Unpopped kernels, salt and some oil fall through the sieve holes in a popcorn machine's deck, and this part catches them. It slides in a guide 162 mm wide between its walls. Measured from the guide's floor and its inner end stop, the sieve field is 137 mm wide, central, and runs from 12 to 204 mm from the stop; the deck's underside is 47 mm up; and the way out is an opening 163 mm wide in the machine's rear skirt, with its top edge 41.5 mm up and its outer face 330 mm from the stop. The attendant pulls it right out with one hand, tips it and washes it in a sink every day, and nothing may stick out more than 30 mm behind the skirt. We need 1,200 a year.

Salt, oil and daily washing point to 304 stainless. The load is only a few handfuls of kernels, so 0.8 mm sheet will do, laser cut and folded into a tray. I weld the corners and their reliefs so that oil can't drip into the base.

The tray is 160 mm wide, which leaves 1 mm a side in the guide, and 330 mm long, so its front closes flush with the skirt. Inside it is 158 mm wide, about 11 mm more than the sieve field on each side. The side walls are 37 mm high and the tray holds nearly 2 litres.

The front wall rises to 40 mm, 1.5 mm under the opening's top. There the same sheet turns outward by 20 mm and down by 10 mm. That lip is the handle: fingers hook behind it, and there is no separate part to fix or to trap grease. Left square from the laser, the lip's lower edge and the tray's rims would be 0.8 mm sheet that can cut the attendant's fingers. So I have all free edges deburred and rounded by at least 0.2 mm on both faces. This is done on the flat blank, before folding, and the weld ends at the rims are dressed to match.

The model, in CadQuery:

```python
"""Drawer. Its corners and their reliefs are welded oil-tight.
All free edges are deburred and rounded by at least 0.2 on both faces (not drawn).

It stands on the guide's floor at z = 0, with its middle at x = y = 0.
The guide's end stop is at y = -165; the lip is at the +Y end.
"""

import cadquery as cq

T_SKIN = 0.8
DRAWER_W = 160
DRAWER_L = 330
DRAWER_H = 40


def channel(width, length, height, t):
    """A U of sheet t thick along Y, on z = 0, that has these outside sizes."""
    inside = (
        cq.Workplane("XY", origin=(0, 0, t))
        .box(width - 2 * t, length, height, centered=(True, True, False))
        .edges("|Y and <Z")
        .fillet(t)
    )
    return (
        cq.Workplane("XY")
        .box(width, length, height, centered=(True, True, False))
        .edges("|Y and <Z")
        .fillet(2 * t)
        .cut(inside)
    )


def pan(w, d, h, t):
    """A tray on z = 0 whose walls close at the corners, above a square relief."""
    ends = (
        cq.Workplane("XY", origin=(0, 0, 3.5 * t))
        .rarray(1, d - t, 1, 2)
        .rect(w, t)
        .extrude(h - 3.5 * t)
    )
    sides = (
        cq.Workplane("XY", origin=(0, 0, 3.5 * t))
        .rarray(w - t, 1, 2, 1)
        .rect(t, d - 2 * t - 0.4)
        .extrude(h - 3.5 * t)
    )
    return (
        channel(w, d - 4 * t, h, t)
        .union(channel(d, w - 4 * t, h, t).rotate((0, 0, 0), (0, 0, 1), 90))
        .union(ends)
        .union(sides)
    )


t, y, top = T_SKIN, DRAWER_L / 2 - T_SKIN, DRAWER_H - T_SKIN / 2

lip = (
    cq.Workplane("YZ", origin=(-(DRAWER_W - 4 * t) / 2, 0, 0))
    .polyline(
        [
            (y, DRAWER_H / 2),
            (y, DRAWER_H),
            (y + 20 + t, DRAWER_H),
            (y + 20 + t, top - 10),
            (y + 20, top - 10),
            (y + 20, DRAWER_H - t),
            (y + t, DRAWER_H - t),
            (y + t, DRAWER_H / 2),
        ]
    )
    .close()
    .extrude(DRAWER_W - 4 * t)
    .edges("|X and >>Z[-2]")
    .fillet(t)
    .edges("|X and >Z")
    .fillet(2 * t)
)

result = pan(DRAWER_W, DRAWER_L, DRAWER_H - 4 * t, t).union(lip)
```
